This is the cover of a palm-sized camera quadcopter, and it also holds the video unit. Measure from the floor at the craft's centre, nose to -y, left to +x.

It stands on posts at (±18, 0) and (0, 18), tops at z = 22.8, under 1.2 × 5 mm screws with 3.2 mm heads. The video unit comes soldered together, lens on:

- lens 10 mm across, axis x = 0, z = 32.8, from y = -20.8 to -16.6, on a 9 mm square holder
- camera board 14 × 12.5 × 1 mm, front at y = -11.1
- transmitter board 16.4 × 15.2 × 0.8 mm, front at y = -6.4, centre z = 31.9
- button tip at (8.25, -5, 35.8), pressed toward -x from outside
- 1 mm whip, a limp wire that bends freely, at (-2.3, -6.9), leaning to y = -9.6 at z = 52.2

31 mm propellers turn at x, y = ±23.5, tips up to z = 22.0. Expect 2 m falls. Keep it light; our thinnest wall is 0.7 mm.

The lens sits in a closed hole in the nose, so the unit can't enter straight from below. It rises 3.9 mm further back, where the whip's leaning tip meets a 3.2 mm roof hole, and slides forward into a 10.1 mm seat. A notched bulkhead guides the holder and stops the camera board, and two ramped catches snap in behind it.

PP, injection moulded with a 0.8 mm skin, lets those catches flex and the skin give in a fall; the 2 m drop is still to be tested. Two slides form the lens hole and the slot round the button's tab. The tab is part of the skin, thinned to 0.5 mm so that it bends, with a pad that passes 0.3 mm behind the transmitter board. The tab and the 0.6 mm relief panels are under the shop's 0.7 mm, so their filling must be tried.

The rim is at z = 24.1, above the blade tips. Two winglets reach out between the propellers, over the side posts. Screw wells with 0.8 mm floors sit on all three posts. The tail is forked, and shallow flutes and grooves mark the skin.

The part in CadQuery (millimetres):

```python
"""Canopy."""

import math

import cadquery as cq

DRAFT = 0.7
POST_R = 18  # the 25.5 mm whoop board pattern, turned 45 degrees
POSTS = [(0, -POST_R), (POST_R, 0), (0, POST_R), (-POST_R, 0)]
POST_TOP = 22.8
SKIN, SKIN_BASE, RIM_Z, SIDE_LEAN = 0.8, 22, 24.1, 3.5
BODY = [(-19.5, 7.2, 40.5, 3.3), (-17, 8.8, 41.9, 3.3), (-14, 10.4, 43.1, 3.4), (-10.5, 11.4, 44, 3.8),
        (-6.5, 11.6, 44.2, 4.2), (-2, 11.2, 43.1, 4.3), (3, 10.3, 41, 4.3), (9, 9.1, 38.3, 4.1), (15, 8, 35.5, 3.8),
        (21, 7.3, 32.8, 3.6), (26, 6.9, 30.7, 3.5), (30.5, 6.4, 29.4, 3.5), (34, 5.4, 28.8, 3.7), (37, 3.7, 28.4, 4)]
NOSE_Y, NOSE_R, TAIL_Y, END_DRAFT = -18, 0.6, 36, 1
WING = [(5.5, -11, 16.5, 33.2, 1.6), (8.5, -10, 13.4, 31.6, 1.6), (11.5, -8.8, 10.3, 29.8, 1.7), (14.5, -7.4, 7.9, 28.3, 2),
        (18, -6, 6.4, 27.3, 2.4), (22, -5.3, 5.5, 27, 2.9), (27, -5.3, 5.3, 26.9, 3.2), (32, -5.8, 5.6, 26.8, 3.2)]
WING_BLEND = 3.5
TIP_X, TIP_SWEEP, TIP_BEVEL = 29.3, 17, 40
GROOVES, GROOVE_X, GROOVE_PITCH, GROOVE_W, GROOVE_L, RELIEF = 3, 23, 1, 0.45, 5.5, 0.2
FLUTE = [(-15, 8.9, 40, 58), (-10, 7.4, 41.7, 48), (-4, 6.1, 42.5, 32), (3, 5.4, 39.9, 27), (11, 4.7, 36.3, 29),
         (19, 4.3, 32.6, 33), (29, 4.4, 29.3, 33)]
FLUTE_R = 7
BROW_FRONT, BROW_REAR, BROW_Y = 12.4, 6.6, -11.8
TEAR_Y, TEAR_L, TEAR_W = 8.3, 22, 5
FORK_Y, FORK_ROOT, FORK_MOUTH = 20.9, 2.2, 4.2
LENS_Z, LENS_HOLE = 32.8, 10.8
LENS_SEAT, LENS_RECESS = 10.1, 0.3  # behind its mouth the hole fits the lens
CHIN_R, JAW_ANGLE, NOTCH_X, NOTCH_Z, CHEEK_Y = 7.5, 42, 7, 28.2, -10.5
WELL_D, WELL_H, WELL_FLOOR, SCREW_HOLE = 3.6, 14, 0.8, 1.6
TAB_Y, TAB_W, TAB_SLOT, TAB_Z, TAB_ROOT, TAB_REACH = -4.9, 2.2, 1, 36.3, 40.6, 5.5
TAB_T = 0.5
TAB_GAP = 0.2
TAB_CLEAR = 0.3  # the tab's pad passes so far behind the transmitter board's edge
ANTENNA_X, ANTENNA_HOLE_Y, ANTENNA_HOLE = -2.3, -5.9, 3.2
MOUNT_PLAY = 0.05
BULKHEAD_Z, BULKHEAD_T = 28.8, 0.7
CATCH_Z, CATCH_T, CATCH_L, CATCH_BARB, STOP_PLAY = 31.3, 1.1, 1.5, 0.4, 0.1
HOLDER_W = 9
CAMERA_Y, CAMERA_W, CAMERA_H, CAMERA_T, CAMERA_R = -11.1, 14, 12.5, 1, 4.5
PCB_T = 0.8  # four layers
VTX_Y = -6.4
VTX_W = 16.4
BUTTON_X, BUTTON_Z, BUTTON_BODY, BUTTON_PLUNGER = 6.3, 35.8, (2.5, 3, 1.2), 0.7  # Omron B3U-3000P channel button


def tan(degrees):
    return math.tan(math.radians(degrees))


def polar(radius, degrees):
    return radius * math.cos(math.radians(degrees)), radius * math.sin(math.radians(degrees))


def trim(part, origin, normal, depth=0):
    """Cut away all that lies beyond a plane, which is first moved back by depth."""
    beyond = cq.Workplane(cq.Plane(origin, normal=normal)).workplane(offset=-depth).rect(200, 200).extrude(100)
    return part.cut(beyond)


def flare(base, height, degrees):
    """A solid that stands on a flat wire and widens upward, with sharp corners."""
    top = base.offset2D(height * tan(degrees), "intersection")[0].moved(cq.Location((0, 0, height)))
    return cq.Workplane(obj=cq.Solid.makeLoft([base, top]))


def arch(section, left, right, top, fullness, lean):
    """A closed section that stands on SKIN_BASE: fullness 2 is an ellipse, 4 is broad-shouldered."""
    middle, half, high = (left + right) / 2, (right - left) / 2, top - SKIN_BASE
    fine = []
    for k in range(401):
        cos, sin = polar(1, 180 * k / 400)
        rise = high * abs(sin) ** (2 / fullness) * (0 < k < 400)
        fine.append((middle + (half - rise * tan(lean)) * math.copysign(abs(cos) ** (2 / fullness), cos), SKIN_BASE + rise))
    run = [0]
    for a, b in zip(fine, fine[1:]):
        run.append(run[-1] + math.dist(a, b))
    points, i = [fine[0]], 0
    for k in range(1, 16):
        s = run[-1] * k / 16
        while run[i + 1] <= s:
            i += 1
        t = (s - run[i]) / (run[i + 1] - run[i])
        points.append(tuple(a + (b - a) * t for a, b in zip(fine[i], fine[i + 1])))
    points.append(fine[-1])
    return section.spline(points, parameters=list(range(17))).close().val()


def steepness(rows, k, column):
    """How much wider a wall is, measured in the section, where the rows' column slopes."""
    a, b = rows[max(k - 1, 0)], rows[min(k + 1, len(rows) - 1)]
    return math.hypot(1, (b[column] - a[column]) / (b[0] - a[0]))


def body(depth):
    """The teardrop, so far under its outer skin."""
    sections = []
    for k, (y, half, top, fullness) in enumerate(BODY):
        half -= depth * steepness(BODY, k, 1)
        section = cq.Workplane("XZ", origin=(0, y, 0))
        sections.append(arch(section, -half, half, top - depth * steepness(BODY, k, 2), fullness, SIDE_LEAN))
    return cq.Workplane(obj=cq.Solid.makeLoft(sections))


def winglet(depth):
    """The left winglet, so far under its outer skin."""
    sections = []
    for k, (x, front, rear, top, fullness) in enumerate(WING):
        section = cq.Workplane("YZ", origin=(x, 0, 0))
        sections.append(arch(section, front + depth * steepness(WING, k, 1), rear - depth * steepness(WING, k, 2),
                             top - depth * steepness(WING, k, 3), fullness, 2))
    # the swept bevel that ends the winglet; its normal points outward
    out, up = polar(1, TIP_BEVEL)
    return trim(cq.Workplane(obj=cq.Solid.makeLoft(sections)), (TIP_X, 0, RIM_Z), (*polar(out, TIP_SWEEP), up), depth)


def flute(depth):
    """The shallow hollow along the left shoulder."""
    sections = []
    for y, x, z, slope in FLUTE:
        dz, dx = polar(FLUTE_R, slope)
        sections.append(cq.Workplane("XZ", origin=(x + dx, y, z + dz)).circle(FLUTE_R + depth).val())
    return cq.Workplane(obj=cq.Solid.makeLoft(sections))


def fork(depth):
    """The gap between the tail's prongs, opening upward."""
    root, mouth = FORK_ROOT / 2 + depth, FORK_MOUTH / 2 + depth
    outline = (
        cq.Workplane("XY", origin=(0, 0, SKIN_BASE - 1))
        .moveTo(-root, FORK_Y + FORK_ROOT / 2)
        .threePointArc((0, FORK_Y - depth + 0.05), (root, FORK_Y + FORK_ROOT / 2))
        .lineTo(mouth, TAIL_Y + 2)
        .lineTo(-mouth, TAIL_Y + 2)
        .close()
    )
    return flare(outline.val(), 16, 1)


def wells(depth):
    """The screw wells (depth 0), or their bosses."""
    cone = cq.Solid.makeCone(WELL_D / 2 + depth, WELL_D / 2 + depth + WELL_H * tan(END_DRAFT), WELL_H)
    return (
        cq.Workplane("XY", origin=(0, 0, POST_TOP + WELL_FLOOR - depth))
        .pushPoints(POSTS[1:])
        .eachpoint(lambda loc: cone.moved(loc), True)
    )


def hull(depth):
    """Body and winglets as one solid, so far under the outer skin."""
    wing, hollow = winglet(depth), flute(depth)
    part = body(depth).union(wing).union(wing.mirror("YZ"))
    roots = []
    for e in part.edges().vals():
        middle = e.positionAt(0.5)
        if abs(middle.y) < 8 and 7 < abs(middle.x) < 13 and middle.z > RIM_Z:
            roots.append(e)
    part = part.newObject(roots).fillet(WING_BLEND + depth)
    part = part.cut(hollow).cut(hollow.mirror("YZ"))
    for y, way in ((NOSE_Y, -1), (TAIL_Y, 1)):
        part = trim(part, (0, y, LENS_Z), (0, way, tan(END_DRAFT)), depth)
    if depth == 0:
        part = part.faces("<Y").edges().filter(lambda e: e.Center().z > RIM_Z).fillet(NOSE_R)
    return part.cut(fork(depth))


def reliefs():
    """Shallow panels in the skin: the brow, the teardrop round the tail screw and the winglets' grooves."""
    brow = (
        cq.Workplane("XY", origin=(0, 0, NOTCH_Z))
        .polyline([(-BROW_FRONT / 2, NOSE_Y - 1), (BROW_FRONT / 2, NOSE_Y - 1), (BROW_REAR / 2, BROW_Y), (-BROW_REAR / 2, BROW_Y)])
        .close()
        .extrude(LENS_Z)
        .edges("|Z")
        .edges(">Y")
        .fillet(1.5)
    )
    tear = cq.Workplane("XY", origin=(0, TEAR_Y + TEAR_L / 2, NOTCH_Z)).ellipse(TEAR_W / 2, TEAR_L / 2).extrude(LENS_Z)
    roof = brow.union(tear).cut(body(RELIEF))
    grooves = (
        cq.Workplane("XY", origin=(0, 0, RIM_Z))
        .pushPoints([(GROOVE_X + k * GROOVE_PITCH, 0) for k in range(GROOVES)])
        .slot2D(GROOVE_L, GROOVE_W, 90 + TIP_SWEEP)
        .extrude(5)
        .cut(winglet(RELIEF))
        .mirror("YZ", union=True)
    )
    return roof, grooves


def chin():
    """What is cut from under the nose: a round chin, a notch at each side, and the cheeks that slope back from there."""
    jaw_x, jaw_drop = polar(CHIN_R, JAW_ANGLE)
    jaw_z, wide, low, back = LENS_Z - jaw_drop, CAMERA_W, RIM_Z - 0.5, NOSE_Y + SKIN + NOSE_R
    part = (
        cq.Workplane("XZ", origin=(0, CHEEK_Y, 0))
        .moveTo(jaw_x, jaw_z)
        .threePointArc((0, LENS_Z - CHIN_R), (-jaw_x, jaw_z))
        .lineTo(-NOTCH_X, NOTCH_Z)
        .lineTo(-wide, NOTCH_Z)
        .lineTo(-wide, low)
        .lineTo(wide, low)
        .lineTo(wide, NOTCH_Z)
        .lineTo(NOTCH_X, NOTCH_Z)
        .close()
        .extrude(CHEEK_Y - NOSE_Y + 2)
    )
    return trim(part, (0, CHEEK_Y, RIM_Z), (0, NOTCH_Z - RIM_Z, CHEEK_Y - back))


def lens_hole(length=2):
    """The lens's seat in the nose, with its wider mouth."""
    seat = cq.Workplane("XZ", origin=(0, NOSE_Y + SKIN + 0.4, LENS_Z)).circle(LENS_SEAT / 2).extrude(length)
    mouth = cq.Workplane("XZ", origin=(0, NOSE_Y + LENS_RECESS, LENS_Z)).circle(LENS_HOLE / 2).extrude(length)
    return seat.union(mouth)


def tab_slot(length=7):
    """The U that frees the channel button's tab in the left side."""
    inner, r, outer = TAB_W / 2, (TAB_W + TAB_SLOT) / 2, TAB_W / 2 + TAB_SLOT
    end = TAB_ROOT + TAB_SLOT / 2
    return (
        cq.Workplane("YZ", origin=(TAB_REACH, 0, 0))
        .moveTo(TAB_Y - outer, TAB_ROOT)
        .lineTo(TAB_Y - outer, TAB_Z)
        .threePointArc((TAB_Y, TAB_Z - outer), (TAB_Y + outer, TAB_Z))
        .lineTo(TAB_Y + outer, TAB_ROOT)
        .threePointArc((TAB_Y + r, end), (TAB_Y + inner, TAB_ROOT))
        .lineTo(TAB_Y + inner, TAB_Z)
        .threePointArc((TAB_Y, TAB_Z - inner), (TAB_Y - inner, TAB_Z))
        .lineTo(TAB_Y - inner, TAB_ROOT)
        .threePointArc((TAB_Y - r, end), (TAB_Y - outer, TAB_ROOT))
        .close()
        .extrude(length)
    )


def tab_inside():
    """The pad on the tab that faces the button and misses its board, and the room that thins the tab above it."""
    face = BUTTON_X + BUTTON_BODY[0] / 2 + BUTTON_PLUNGER + TAB_GAP
    pad_w = TAB_W + TAB_SLOT / 2
    pad = (
        cq.Workplane("YZ", origin=(face, TAB_Y, (TAB_Z + TAB_ROOT) / 2))
        .slot2D(TAB_ROOT - TAB_Z + pad_w, pad_w, 90)
        .extrude(2 * SKIN)
        .intersect(hull(SKIN / 2))
    )
    pad = trim(pad, (0, VTX_Y + PCB_T + TAB_CLEAR, BUTTON_Z), (0, -1, -tan(END_DRAFT)))
    room = (
        cq.Workplane("XY", origin=(TAB_REACH, TAB_Y, TAB_Z))
        .box(face - TAB_REACH, TAB_W + TAB_SLOT, TAB_ROOT + TAB_SLOT - TAB_Z, centered=(False, True, False))
        .intersect(hull(TAB_T))
    )
    return pad, room


def fittings():
    """Three screw bosses, and the camera's mount: a bulkhead whose notch guides the lens to its seat and stops the camera's board,
    two ramped catches that spring in behind that board, and a rib that takes the push on the channel button."""
    rise, notch, board_top = 18, HOLDER_W / 2 + MOUNT_PLAY, LENS_Z + CAMERA_H / 2
    lean, back = rise * tan(DRAFT), CAMERA_Y - (board_top - BULKHEAD_Z) * tan(DRAFT)
    drift = (board_top - CAMERA_R - CATCH_Z) * tan(DRAFT)
    bulkhead = (
        cq.Workplane("YZ")
        .polyline([(back - BULKHEAD_T, BULKHEAD_Z), (back, BULKHEAD_Z), (back + lean, BULKHEAD_Z + rise),
                   (back - BULKHEAD_T - lean, BULKHEAD_Z + rise)])
        .close()
        .extrude(CAMERA_W, both=True)
    )
    # notch with its lead-in
    side = [(notch + 1, BULKHEAD_Z - 0.2), (notch + 2 * MOUNT_PLAY, BULKHEAD_Z + 1.5), (notch, LENS_Z + notch)]
    bulkhead = bulkhead.cut(
        cq.Workplane("XZ").polyline([*side, *[(-x, z) for x, z in reversed(side)]]).close().extrude(-NOSE_Y)
    )

    x, y = CAMERA_W / 2 - CATCH_BARB, CAMERA_Y + CAMERA_T + MOUNT_PLAY + drift
    outline = (
        cq.Workplane("XY", origin=(0, 0, CATCH_Z))
        .polyline([(x, y), (x + CATCH_T, y), (x + CATCH_T, y + CATCH_L), (x + CATCH_BARB + 0.2, y + CATCH_L), (x, y + 0.3)])
        .close()
    )
    catch = flare(outline.val(), rise, DRAFT)

    stop_x = -VTX_W / 2 - STOP_PLAY - drift
    block = (
        cq.Workplane("XY", origin=(stop_x - CAMERA_W / 4, VTX_Y + PCB_T / 2, CATCH_Z))
        .rect(CAMERA_W / 2, PCB_T + 0.4)
        .val()
    )
    rib = flare(block.fillet2D(0.4, block.Vertices()), rise, DRAFT)

    return (
        bulkhead.union(catch)
        .union(catch.mirror("YZ"))
        .union(rib)
        .union(wells(SKIN))
        .intersect(hull(SKIN / 2))
    )


def make_canopy():
    canopy = trim(hull(0), (0, 0, RIM_Z), (0, 0, -1))
    for panel in reliefs():
        canopy = canopy.cut(panel)
    canopy = canopy.cut(hull(SKIN))
    pad, room = tab_inside()
    canopy = canopy.union(fittings()).union(pad)
    canopy = canopy.cut(chin()).cut(lens_hole()).cut(tab_slot())
    canopy = canopy.cut(room)
    canopy = canopy.cut(wells(0))
    screw_holes = (
        cq.Workplane("XY", origin=(0, 0, POST_TOP))
        .pushPoints(POSTS[1:])
        .circle(SCREW_HOLE / 2)
        .extrude(2 * WELL_FLOOR, both=True)
    )
    antenna_hole = (
        cq.Workplane("XY", origin=(ANTENNA_X, ANTENNA_HOLE_Y, LENS_Z)).circle(ANTENNA_HOLE / 2).extrude(LENS_Z)
    )
    return canopy.cut(screw_holes).cut(antenna_hole)


result = make_canopy()
```
